- Keeps a small air piston's metal from rubbing on its cylinder.
- Cylinder: 10 mm, reamed and anodised aluminium, lightly greased.
- Piston, measured from the middle of its magnet: the magnet is 8 mm across and reaches ±1.5 mm; bosses of 8.2 mm run on to ±2.2 mm; metal lands of 9.5 mm stand beyond.
- The band goes on along the axis before the piston is closed, and must not be clamped.
- Motion: 20 mm strokes at up to 0.8 m/s, for 10 million double strokes.
- Side load is small, since a separate guide carries the tool.
- One for each piston, 3,000 a year.

Acetal slides well on anodised aluminium with little grease and takes up little water, so a close fit stays close. A plain ring needs no mould at 3,000 a year. It is turned, with bore and outside cut in one chucking for an even wall.

The outside is 9.92 mm, 0.04 mm clear of the cylinder all round. The lands stand 0.25 mm off, so the band touches first. Its 8.24 mm bore rides on the two 8.2 mm bosses and, when centred, stays 0.12 mm off the brittle magnet.

The gap between the lands is 4.4 mm. A length of 4.2 mm fills it but leaves 0.2 mm, so closing the piston clamps the magnet and not the band. Small chamfers of 0.15 mm on the outer edges lead it into the bore.

The part in CadQuery (millimetres):

```python
"""Wear band. Rides on the bosses of both halves, round the magnet, and keeps the piston's metal off the bore.

Along z from one end face; the middle of the magnet lies at z = 2.1."""

import cadquery as cq

BAND_D, BAND_BORE, BAND_L, BAND_EDGE = 9.92, 8.24, 4.2, 0.15

result = (
    cq.Workplane("XY")
    .circle(BAND_D / 2)
    .extrude(BAND_L)
    .faces("<Z or >Z")
    .edges()
    .chamfer(BAND_EDGE)
    .cut(cq.Workplane("XY").circle(BAND_BORE / 2).extrude(BAND_L))
)
```
